Background: a truck's navigation sensor sits on a post behind the mast. Two side rails carry the post's shelf from a bolted flange. Design the rail.

Datum: the flange's rear face and lower edge.

- Flange: 232 wide, 45 high, steel.
- Shelf: steel, 216 wide and 8 thick. It lies between the rails from 57 to 221 mm behind the flange, 12 to 20 mm above the datum edge.
- The outer faces should be flush with the flange's ends.
- Post and sensors weigh about 10 kg, with their centre 160 mm behind the flange. Count on shocks of 5 g.
- The sensor measures angles, so the bracket must be stiff and have no joints that can slip.
- Free space behind the flange: 300 mm.
- Quantity: 300 a year. Dry hall, visible from below.

Stiffness up and down matters most here, so the rail is a flat bar on edge, as high as the flange: 45 x 8 mm. The thickness fills the 8 mm between the shelf's edge and the flange's end, so everything is flush.

A shock gives 10 x 9.81 x 5 = 490 N at 160 mm, or 78 N m on two rails. Each has a section modulus of 8 x 45² / 6 = 2,700 mm³, so the stress is 15 MPa and the bar stays stiff. Sideways an 8 mm bar alone would be soft, but the welded shelf ties both rails into a frame.

The rail is 242 long and runs 21 mm past the shelf. It has no holes: it is welded to flange and shelf, so no joint can slip. S235 flat bar is sawn to length, tumbled to take off the sharp edges, and powder-coated with the bracket.

The part in CadQuery (millimetres):

```python
"""Head rail. z runs back from the flange's rear face; y points up from the bar's mid-height, 22.5 above the flange's lower edge."""

import cadquery as cq

TIE_BACK = 385
HEAD_END = 635
HEAD_Z = (2380, 2425)
HEAD_T = 8

width = HEAD_T
height = HEAD_Z[1] - HEAD_Z[0]
length = HEAD_END - TIE_BACK - HEAD_T

result = cq.Workplane("XY").rect(width, height).extrude(length)
```
